A small laboratory vacuum pump has its motor at the rear of a cast housing, and this part closes that end.

Requirements, measured from the housing's flat rear face:
- The face is about 153 mm across and has a 136 mm bore, concentric with the shaft.
- Three M5 threads, 11.5 mm deep, lie on a 147 mm circle at 90°, 210° and 330°, in bosses 12 mm across.
- The nearest motor part is 42 mm inside the face, so nothing turns close to the cover.
- There is air at room pressure on both sides. No seal is needed, but objects over 1 mm must stay out.
- The pump runs day and night beside people and must stay under 55 dB(A), so the cover must not drum.
- It comes off with hand tools when the bearings are overhauled.
- 3,000 are needed a year.

Nothing presses on this cover; it only has to close the bore, stay quiet and come off easily. At 3,000 a year a pressure die casting in A380 pays for its tool and can be used as cast.

The wall is 3 mm thick and domed, rising to 11 mm in the middle. A dome is stiffer than a flat plate of the same thickness, so it drums less.

A spigot 3 mm deep and 135.4 mm across enters the 136 mm bore. The 0.3 mm left all round takes up casting tolerance, and the overlap closes the straight way in. The spigot is drafted inside and out so that it leaves the die.

Three ears sit over the housing's bosses. They are 6 mm high, while the dome beside them reaches about 5.7 mm, so the screw heads lie flat on the ears. The cored holes start at 5.8 mm, which gives an M5 screw 0.8 mm of play and saves drilling.

The model, in build123d:

```python
"""Rear cover."""

from math import cos, radians, sin, tan
from build123d import *

REAR_Y = 260
HOUSING_L = 249
LEAD_IN_D = 136
LID_BOLT_R = 73.5
LID_EAR_T = 6


def polar(r, angle):
    return r * cos(radians(angle)), r * sin(radians(angle))


def ring_of(r, count, start=0):
    return [polar(r, start + 360 * i / count) for i in range(count)]


def slope(angle):
    return tan(radians(angle))


def outline(points):
    """A face from corners (x, y) or (x, y, radius)."""
    face = Face(Wire.make_polygon([p[:2] for p in points]))
    for x, y, r in (p for p in points if len(p) > 2):
        face = face.fillet_2d(r, [face.vertices().sort_by_distance((x, y, 0))[0]])
    return face if face.normal_at().Z > 0 else -face


def spin(points, plane=Plane.XZ, mode=Mode.ADD):
    """Revolves a profile of (radius, length) about the plane's upright axis."""
    revolve(plane * outline(points), Axis(plane.origin, plane.y_dir), mode=mode)


def prism(face, plane, amount, taper=0, mode=Mode.ADD):
    extrude(plane * face, amount, dir=plane.z_dir, taper=taper, mode=mode)


def boss(at, along, d, length, draft=0, mode=Mode.ADD):
    """A round boss that is d across at its face and grows toward its root."""
    plane = Plane(at, z_dir=along)
    add(Solid.make_cone(d / 2, d / 2 + length * slope(draft), length, plane) if draft else Solid.make_cylinder(d / 2, length, plane), mode=mode)


UP = (0, 0, 1)
LID_BOLTS = ring_of(LID_BOLT_R, 3, 90)

dome, lip = REAR_Y - HOUSING_L, LEAD_IN_D / 2 - 0.3
with BuildPart() as part:
    spin([(0, dome), (25, dome, 150), (73.5, 5, 3), (74.5, 0), (lip, 0), (lip - 0.2, -3), (lip - 2.5, -3), (lip - 2.8, 3, 1.5), (25, dome - 3, 147), (0, dome - 3)])
    for x, y in LID_BOLTS:
        prism(Face(Wire.make_circle(6, Plane((x, y, 0)))), Plane.XY, LID_EAR_T, 3)
        boss((x, y, 0), UP, 5.8, LID_EAR_T + 1, 1.5, Mode.SUBTRACT)

result = part.part
```
